Please design the pane that lets an operator check a liquid trap and a drive belt inside a wafer coater. It covers a 90 × 36 mm opening, with 8 mm corner radii, in a flat 1.5 mm steel side cover. The cover has four M4 threads around the opening, on a 104 × 50 mm rectangle with the same centre.

The pane lies on the outside of the cover. It is also part of the belt's guard, so it has to survive a 50 N push from a hand without breaking into splinters. It stays dry and is wiped with a damp cloth. We need 60 a year.

The pane must be clear and tough, and nothing about it needs a third dimension. Polycarbonate sheet does this. Glass would splinter, and acrylic is more brittle. It is cut on a router, since a laser chars and browns the edges of polycarbonate. The protective film is left on, so it reaches assembly without scratches.

At 118 × 64 mm it overlaps the opening by 14 mm on every side. That puts the M4 holes, 4.5 mm wide, midway between the opening and the pane's edge, with 4.75 mm of material outside each. The corners are rounded to 6 mm.

Thickness is 2 mm. Take 50 N in the middle of the 36 mm span, carried by a strip as wide as the span: 450 N mm over 24 mm³ is 19 MPa, about a third of what polycarbonate bears.

CAD program (build123d, mm):

```python
"""Trap window."""

from build123d import *

WIDTH = 620  # cabinet, across and front to back
HALF = WIDTH / 2
SHEET = 1.5
SERVICE_LAP = 14
ACCESS_Y = -15
SIGHT_Z, SIGHT_W, SIGHT_H, SIGHT_T = 64, 90, 36, 2  # window in the side cover, to watch trap and belt
CLEAR = {3: 3.4, 4: 4.5, 5: 5.5, 6: 6.6, 8: 9, 10: 11}
X = Vector(1, 0, 0)
Y = Vector(0, 1, 0)


def facing(point, way, x_dir=None):
    """The place at a point whose z looks along `way`."""
    return Location(Plane(point, x_dir=x_dir, z_dir=way))


def corners(place, across, along):
    return [place * Pos(i * across / 2, j * along / 2, 0) for i in (-1, 1) for j in (-1, 1)]


SIGHT_AT = facing((HALF + SHEET, ACCESS_Y, SIGHT_Z), X, Y)
SIGHT_SCREWS = corners(SIGHT_AT * Pos(0, 0, SIGHT_T), SIGHT_W + SERVICE_LAP, SIGHT_H + SERVICE_LAP)


def outline(points, plane=Plane.XY):
    """A closed outline through the points; a third number rounds that corner."""
    with BuildSketch(plane) as sketch:
        Polygon(*[point[:2] for point in points], align=None)
        for x, y, radius in [point for point in points if len(point) == 3]:
            fillet(sketch.vertices().sort_by_distance((x, y, 0))[0], radius)
    return sketch.sketch


def section(points, base=0):
    """Half the section of a round piece, as radius and height; the height `base` is the piece's origin."""
    return outline([(r, z - base, *corner) for r, z, *corner in points], Plane.XZ)


def cut_at(piece_at, places, profile, below=0):
    """Cuts a round hole of that half section under each place, out of the piece in hand, which stands at piece_at."""
    with BuildPart() as hole:
        revolve(section(profile), axis=Axis.Z)
    with Locations(*[piece_at.inverse() * place * Pos(0, 0, -below) for place in places]):
        add(hole.part, mode=Mode.SUBTRACT)


def holes(piece_at, places, d, depth, below=0):
    """Through holes and counterbores."""
    cut_at(piece_at, places, [(0, 0), (d / 2, 0), (d / 2, -depth), (0, -depth)], below)


with BuildPart() as pane:
    with BuildSketch():
        RectangleRounded(SIGHT_W + 2 * SERVICE_LAP, SIGHT_H + 2 * SERVICE_LAP, 6)
    extrude(amount=SIGHT_T)
    holes(SIGHT_AT, SIGHT_SCREWS, CLEAR[4], SIGHT_T)

result = pane.part
```
